This ring sits in a crankcase and carries 14 rollers, each 10 mm in diameter and 11 mm long with 0.5 mm corners, which roll round inside it and stay with it when the shaft is taken out. It fits a 72 mm K7 housing 17 mm deep, against a shoulder with a 65 mm opening and a fillet of up to 1 mm, and may be fitted either way round. Measured from either end face, the rollers are centred at 8.5 mm; they touch the ring at 64 mm diameter and need about 0.04 mm of end play. A roller cage, 57.6 mm outside and floating by about 0.35 mm, enters from one end and must never touch the ring. One roller may press outward with 17.9 kN, and the set pushes endwise with up to 2.5 kN, in oil at 100 °C. The works' tools cannot reach behind an inward shoulder. We need 200,000 a year.

The rollers must be carried, kept square and stopped endwise from both sides, so the raceway is sunk between two equal ribs. Each is 2.98 mm thick, leaving 11.04 mm for an 11 mm roller. Their 60.4 mm bore clears the cage by 1.4 mm, or about 1 mm after its float, and still covers about 1.1 mm of the flat roller end.

At 17.9 kN on 10 mm of contact the pressure is about 3,300 MPa, which calls for hardened bearing steel, 100Cr6. The ring is forged, turned in two chuckings, hardened and ground. The wall behind the raceway is 4 mm.

At the foot of each rib a round relief, 0.3 mm in radius and 0.1 mm deep, gives the grinding wheel room. It blends into the rib's face, because no tool can reach behind it, and ends where the roller's straight side begins.

The outside corners are 1.2 mm long, to clear the housing fillet, and leave the ground faces at 20° so that grinding does not eat them away.

CAD program (FreeCAD, mm):

```python
"""Outer ring. Two ribs, with the raceway sunk between them."""

import FreeCAD as App
import Part
from FreeCAD import Vector
from math import cos, radians, sin, sqrt, tan

OUTSIDE = 72  # ISO 15, for a 72 H7 to M7 housing
WIDTH = 17  # ISO 15
OUTSIDE_CORNER = 1.2
RUN_OUT = 20  # degrees at which these corners leave the ground faces, so that grinding leaves them whole
ROLLER_L = 11
END_PLAY = 0.04  # of the rollers between the ribs
OUTER_RACE = 64
RIB = (WIDTH - ROLLER_L - END_PLAY) / 2
OUTER_RIB_BORE, OUTER_RIB_CHAMFER = 60.4, 0.8
RIB_EDGE = 0.2  # chamfer that lets oil onto the guiding face of a rib
RELIEF_R, RELIEF_DEPTH = 0.3, 0.1  # it clears the roller's corner, and ends where its straight side begins


out, race, rib = OUTSIDE / 2, OUTER_RACE / 2, OUTER_RIB_BORE / 2

# The outside corner: two run-outs that meet at the apex, rounded there
apex = OUTSIDE_CORNER / (1 + 1 / tan(radians(RUN_OUT)))
tangent = OUTSIDE_CORNER * tan(radians(45 - RUN_OUT))  # from the apex to the ends of the rounding
across, along = tangent * cos(radians(RUN_OUT)), tangent * sin(radians(RUN_OUT))
inset = OUTSIDE_CORNER * (1 / cos(radians(45 - RUN_OUT)) - 1) / sqrt(2)  # from the apex to the middle of the rounding, in x and in z

# Height at which the relief runs out into the raceway
relief_end = RIB + RELIEF_R + sqrt(RELIEF_R**2 - (RELIEF_R - RELIEF_DEPTH) ** 2)

corner_start = Vector(out - apex - across, 0, apex - along)
corner_end = Vector(out - apex + along, 0, apex + across)
relief_top = Vector(race, 0, relief_end)
relief_bottom = Vector(race + RELIEF_DEPTH - RELIEF_R, 0, RIB)

profile = Part.Wire([
    Part.makePolygon([
        Vector(rib + OUTER_RIB_CHAMFER, 0, 0),
        Vector(out - OUTSIDE_CORNER, 0, 0),
        corner_start,
    ]),
    Part.Arc(corner_start, Vector(out - apex - inset, 0, apex + inset), corner_end).toShape(),
    Part.makePolygon([
        corner_end,
        Vector(out, 0, OUTSIDE_CORNER),
        Vector(out, 0, WIDTH / 2),
        Vector(race, 0, WIDTH / 2),
        relief_top,
    ]),
    Part.Arc(relief_top, Vector(race + RELIEF_DEPTH, 0, RIB + RELIEF_R), relief_bottom).toShape(),
    Part.makePolygon([
        relief_bottom,
        Vector(rib + RIB_EDGE, 0, RIB),
        Vector(rib, 0, RIB - RIB_EDGE),
        Vector(rib, 0, OUTER_RIB_CHAMFER),
        Vector(rib + OUTER_RIB_CHAMFER, 0, 0),
    ]),
])

half = Part.Face(profile).revolve(Vector(0, 0, 0), Vector(0, 0, 1), 360)
ring = half.fuse(half.mirror(Vector(0, 0, WIDTH / 2), Vector(0, 0, 1))).removeSplitter()

result = ring
Part.show(result)
```
